Design the bar that lets any pole of a three-pole, 600 V breaker trip all three. Measure from its axis at the middle pole; poles are 35 mm apart, "forward" is toward the contacts.

- Bearings: 7.2 mm bores in two walls, 15.5 to 21.8 mm either side of the middle. They are open at the top, where the bar drops in, and the breaker's cover then shuts them. The outer chambers end at 48.2 mm.
- Latch: a claw's tail, 7 mm wide, rests on the bar with 11 N. Its underside is 17 mm up, its edge 0.5 mm behind the axis. An 8° turn must free it.
- Bimetals: one per pole, 6 mm forward, pushing backward on M3 × 8 calibrating screws 9 mm up. Their brass inserts are 4 mm across and long.
- Magnet armatures: front faces 1.5 mm behind the axis, top edges 9 mm down, pushing forward.
- Return spring: 5 mm across, pressing down 44 mm left and 8 mm forward, 2 mm up. A rest lies below it, 1.5 mm down.

Arcs burn nearby. 3,000 a year.

The bar crosses three poles at 600 V beside their arcs, so it must insulate and must not melt. I compression-mould it in BMC, a glass-filled polyester, with 0.5° draft.

A 7 mm shaft turns in the two walls. Thicker blocks in the outer chambers leave 0.6 mm at each end, which locates the bar lengthways.

The catch stands 17 mm up at the middle pole and reaches 1 mm under the claw's tail. In 8° its top moves 17 × sin 8° = 2.4 mm, enough to let go. The overlap is centred above the axis, so the claw's 11 N hardly tends to turn the bar.

Each pole has a paddle 10 mm wide. Its upper part is 4 mm thick, the length of the insert for the calibrating screw. Its foot reaches 10 mm down, 1 mm past the armature's top edge. Bimetal and armature push on opposite sides of the axis in opposite directions, so both turn the bar the same way. A short arm at the left takes the return spring and lies on the rest.

The model, in build123d:

```python
"""Trip bar. A bimetal pushes a paddle's top, an armature its foot; either draws the catch from under the claw's tail."""

from build123d import *

THIN = 1.5
DRAFT = 0.5
INSERT = {3: (4, 4), 4: (5, 6)}  # brass thread inserts, across and long
POLE_PITCH = 35
POLES_X = (-POLE_PITCH, 0, POLE_PITCH)
CHAMBER_HALF = 13.2
CRADLE_NOSE = (53.5, 59)
TRIP_AT = (-48, 42)
TRIP_D = 7
TRIP_BITE = 1
PADDLE_HALF, PADDLE_Z, PADDLE_BACK = 5, (-10, 12.5), 1.2
ADJUSTER_Z = 9
TRIP_SEATS = [(-44, TRIP_AT[0] + 8, TRIP_AT[1] + 2), (0, -44, CRADLE_NOSE[1] + THIN)]  # one spring returns the trip bar, the other holds the freed claw open


def outline(*corners):
    """A polygon; a corner (u, v, radius) is rounded."""
    if sum(a[0] * b[1] - a[1] * b[0] for a, b in zip(corners, corners[1:] + corners[:1])) < 0:
        corners = corners[::-1]
    with BuildSketch() as sketch:
        Polygon(*[corner[:2] for corner in corners], align=None)
        for u, v, *radius in corners:
            if radius and radius[0]:
                fillet(sketch.vertices().sort_by_distance((u, v, 0))[0], radius[0])
    return sketch.sketch


def rect(u0, u1, v0, v1, radius=0):
    return outline((u0, v0, radius), (u1, v0, radius), (u1, v1, radius), (u0, v1, radius))


def discs(d, *centres):
    with BuildSketch() as sketch:
        with Locations(*(centres or [(0, 0)])):
            Circle(d / 2)
    return sketch.sketch


def pad(sketch, start, end, on=Plane.XY, draft=0, mode=Mode.ADD):
    """Extrudes a sketch between two coordinates of the axis square to its plane; draft narrows it toward the end."""
    if on == Plane.XZ:
        start, end = -start, -end
    prism = extrude(sketch, abs(end - start), taper=draft, mode=Mode.PRIVATE)
    add(on.offset(start).location * (prism if end > start else prism.mirror(Plane.XY)), mode=mode)


def cut(sketch, start, end, on=Plane.XY, draft=0):
    pad(sketch, start, end, on, draft, Mode.SUBTRACT)


(down, up), (bore, thick), (tail_x, tail_y, tail_z) = PADDLE_Z, INSERT[3], TRIP_SEATS[0]
with BuildPart() as bar:
    pad(discs(TRIP_D), -POLE_PITCH, POLE_PITCH, Plane.YZ)
    for x in POLES_X:
        wide = CHAMBER_HALF - 0.6 if x else 10
        with Locations((x, 0)):
            for top in (-4, 4):
                pad(rect(-wide, wide, -3.8, 3.8), 0, top, draft=DRAFT)
            pad(rect(-PADDLE_HALF, PADDLE_HALF, -PADDLE_BACK, thick / 2), 0, down, draft=DRAFT)
            pad(rect(-PADDLE_HALF, PADDLE_HALF, -thick / 2, thick / 2), 0, up, draft=DRAFT)
    pad(rect(-PADDLE_HALF, PADDLE_HALF, -thick / 2, TRIP_BITE / 2 + 0.15), 0, CRADLE_NOSE[1] - TRIP_AT[1], draft=DRAFT)
    cut(discs(bore, *[(x, ADJUSTER_Z) for x in POLES_X]), -thick, thick, Plane.XZ)
    for top in (-1.5, tail_z - TRIP_AT[1]):
        pad(rect(tail_x - 3, tail_x + 3, 0, tail_y - TRIP_AT[0] + 3), 0, top, draft=DRAFT)

result = bar.part
```
